- Closes the top of one pole's arc chute in a 690 V breaker, and lets the arc's gas out upward.
- Datum: the middle of the chute's top flange, on which the lid lies. The flange measures 98 mm across the breaker and 140 mm front to back.
- Room: the case's recess is 99 mm wide at the flange. The case's top is 7 mm above the datum, and nothing should stand above it.
- Below lies a brittle ceramic foam filter, 83 × 96 mm and centred. Its top is 0.5 mm under the datum. The gas should leave through it, and the lid must not press on it.
- The case has holes for 4.8 mm tapping screws, 59 mm in front of and behind the datum. They clamp lid and flange together.
- The lid must insulate, and stand short blasts of hot gas at up to 100 kA breaking. It comes off for contact inspection.
- 9,000 pieces a year.

Hot gas and live parts below rule out metal and ordinary thermoplastics. The lid is compression-moulded in BMC, a glass-filled polyester that insulates and doesn't melt.

It is a flat plate of 98 × 140 mm, 7 mm thick, so it covers the flange and ends level with the case. Its flat underside rests on the flange and leaves the filter its 0.5 mm.

Fifteen vents, each 19 × 10 mm below, let the gas out. They lie within 71 × 82 mm, inside the filter's outline, so none of them opens beside it. Bars of 7 and 8 mm between them hold the lid together. The vents narrow upward by 3° a side so that the lid leaves the mould. At the top they still open 15 × 18.27 × 9.27 = 2,540 mm².

The two screw heads, 4 mm high, sink into 4.5 mm deep counterbores, with 2.5 mm of material under them. The pressure that the lid must hold is to be tested.

The model, in build123d:

```python
"""Chute lid. The origin lies 3 mm below the brief's datum, so the lid's underside is at z = 3 and its top at z = 10."""

from functools import cache
from build123d import *

CLEAR = {2.9: 3.2, 3: 3.4, 4: 4.5, 4.2: 4.5, 4.8: 5.5, 5: 5.5, 6: 6.6, 6.3: 7, 8: 9}
TOP = 368
CHUTE_Y = (127, 229)
CHUTE_SEAT = 358
CHUTE_DATUM = (sum(CHUTE_Y) / 2, CHUTE_SEAT)
LID_Y = (108, 248)
LID_HALF = 49
LID_Z = 361
CHUTE_SCREWS_Y = (119, 237)


class Datum:
    """Sketch planes on which the product's y and z hold, for a piece whose origin lies at this point."""

    def __init__(self, origin=(0, 0)):
        self.y, self.z = origin

    def side(self, x):
        """(y, z), extrudes to the right."""
        return Plane((x, -self.y, -self.z), (0, 1, 0), (1, 0, 0))

    def front(self, y):
        """(x, z), extrudes to the front."""
        return Plane((0, y - self.y, -self.z), (1, 0, 0), (0, -1, 0))

    def back(self, y):
        """(-x, z), extrudes to the rear."""
        return Plane((0, y - self.y, -self.z), (-1, 0, 0), (0, 1, 0))

    def level(self, z):
        """(x, y), extrudes upward."""
        return Plane((0, -self.y, z - self.z), (1, 0, 0), (0, 0, 1))


CUT = Mode.SUBTRACT


def span(u0, u1, v0, v1, mode=Mode.ADD, r=0):
    panes([((u0 + u1) / 2, (v0 + v1) / 2)], abs(u1 - u0), abs(v1 - v0), mode, r)


def panes(centres, width, height, mode=Mode.ADD, r=0):
    with Locations(*centres):
        RectangleRounded(width, height, r, mode=mode) if r else Rectangle(width, height, mode=mode)


def discs(centres, d, mode=Mode.ADD):
    with Locations(*centres):
        Circle(d / 2, mode=mode)


LID_SEAT = LID_Z + 2.5


@cache
def make_chute_lid():
    at = Datum(CHUTE_DATUM)
    screws = [(0, y) for y in CHUTE_SCREWS_Y]
    vents = [(x, CHUTE_DATUM[0] + k * 18) for x in (-26, 0, 26) for k in range(-2, 3)]
    with BuildPart() as lid:
        with BuildSketch(at.level(LID_Z)):
            span(-LID_HALF, LID_HALF, *LID_Y, r=3)
        extrude(amount=TOP - LID_Z, taper=2)
        with BuildSketch(at.level(LID_Z)):
            panes(vents, 19, 10)
        extrude(amount=TOP - LID_Z, taper=3, mode=CUT)
        with BuildSketch(at.level(LID_Z)):
            discs(screws, CLEAR[4.8])
        extrude(amount=TOP - LID_Z, mode=CUT)
        with BuildSketch(at.level(TOP)):
            discs(screws, 11)
        extrude(amount=LID_SEAT - TOP, taper=2, mode=CUT)
    return lid.part


result = make_chute_lid()
```
